Four cables, two of 8.5 mm and two of 6 mm, leave the open end of a steel tube that turns ±200° in a robot's elbow, and they need a smooth mouth there that does not wear their jackets. The tube's end face is the datum: its bore is 43 mm, its outside there is tapered down to 45.5 mm, and beyond that face nothing else stands within 38 mm of the axis. Connector modules of 16 x 34 mm must still pass through the finished mouth, and it must stay in place without adhesive from 0 to 45 °C; the yearly need is 800.

Jackets chafe where they bend over an edge, so the mouth opens in a quarter round of 10 mm radius. Acetal slides well on cable jackets without grease. At 800 a year it is turned from tube in two chuckings, which needs no mould.

A 16 mm long neck presses into the tube. At 0.1 mm over the 43 mm bore it would go in easily but not hold in the cold: acetal shrinks by about 0.0001 per degree more than steel, so from 20 to 0 °C the neck loses 43 x 0.0001 x 20 = 0.086 mm of its press, and creep takes the rest. So the neck is 0.5 mm over the bore, 43.5 mm across, and a threaded rod through the tube draws it in. At 45 °C the press grows by 43 x 0.0001 x 25 = 0.11 mm, to 0.61 mm. If creep takes half of that, 0.30 mm is left; cooling from there to 0 °C takes 43 x 0.0001 x 45 = 0.19 mm, and 0.11 mm still holds. Acetal bears the strain of 1.4%. The neck's wall is 2.25 mm, which leaves a 39 mm bore, or 38.5 mm once the neck is pressed in, for modules that measure 37.6 mm across their corners. Its inner end is rounded by 1 mm, so that modules and cables do not catch there.

The flange rests on the tube's end and covers its edge. It is 65 mm across, since the round needs 10 mm and a 3 mm rim outside it, and it turns 5 mm clear of anything around it.

The model, in CadQuery:

```python
"""J4 sleeve liner."""

import cadquery as cq

LEAD = 1  # lead-in of seats and spigots

J4_SLEEVE_BORE = 43
LINER_WALL = 2
LINER_LONG = 16
LINER_PRESS = 0.5  # over the sleeve's bore, so that the neck still holds at 0 °C after creep
J4_FLARE = 10


def liner_profile(sleeve_bore, flare):
    """Its shoulder, z = 0, lies on the sleeve's end."""
    bore, seat = sleeve_bore / 2 - LINER_WALL, (sleeve_bore + LINER_PRESS) / 2
    rim = bore + flare + 3
    return (
        cq.Workplane("XZ")
        .moveTo(bore + LEAD, -LINER_LONG)
        .lineTo(seat - 0.5, -LINER_LONG)
        .lineTo(seat, -LINER_LONG + 0.5)
        .lineTo(seat, 0)
        .lineTo(rim - 0.5, 0)
        .lineTo(rim, 0.5)
        .lineTo(rim, flare - 2)
        .tangentArcPoint((rim - 2, flare), relative=False)
        .lineTo(bore + flare, flare)
        .tangentArcPoint((bore, 0), relative=False)
        .lineTo(bore, -LINER_LONG + LEAD)
        .tangentArcPoint((bore + LEAD, -LINER_LONG), relative=False)
        .close()
    )


liner = liner_profile(J4_SLEEVE_BORE, J4_FLARE).revolve(360, (0, 0, 0), (0, 1, 0))

result = liner
```
